- Carries a combat robot's weapon bar on its shaft. The two turn together, except for brief slips during a hit.
- Shaft: hardened and tempered steel, 44.97 mm in diameter.
- The bar is a stack of five plates, 44 mm thick in all. The middle one is 12 mm of steel, bored to 52.00 mm; the four aluminium ones are bored to 52.08 mm.
- All five must be kept in line.
- Clutch linings press on both faces of the stack. None of that force may pass through the bush.
- Load: 40 kN sideways for about 3 ms.
- Slip speed up to 2,470 rpm, with little grease.
- One a year.

A heavy blow during a short slip calls for a plain bush in a metal that runs on steel with little grease. Phosphor bronze does, and 40 kN on 45 x 41 mm presses it with only 22 MPa.

The outside is 52.06 mm. That is a press fit of 0.06 mm in the steel plate, which holds the bush, and a close slide of 0.02 mm in the aluminium plates, which can be fitted by hand and are still kept in line. The bore is 45.1 mm, leaving 0.13 mm for the press fit to close in a little and for grease. The wall is about 3.5 mm.

The bush is 41 mm long, centred in the 44 mm stack. It ends 1.5 mm short of each face, so the linings always press on the bar. It reaches into all five plates. Bore and outside are turned in one chucking, so they run true to each other, and 0.5 mm chamfers start the bush in its seat.

The part in CadQuery (millimetres):

```python
"""Bar bush."""

import cadquery as cq

SHAFT_D = 45
BAR_T = 12
LEAF_T = 8
STACK = BAR_T / 2 + 2 * LEAF_T
BUSH_OD = 52
BUSH_END = STACK - 1.5  # seated in all five layers; short of the stack, so that it never takes the clutch's pressure
HUB_BORE = SHAFT_D + 0.1

result = (
    cq.Workplane("XY")
    .workplane(offset=-BUSH_END)
    .circle((BUSH_OD + 0.06) / 2)
    .circle(HUB_BORE / 2)
    .extrude(2 * BUSH_END)
    .edges("%CIRCLE")
    .chamfer(0.5)
)
```
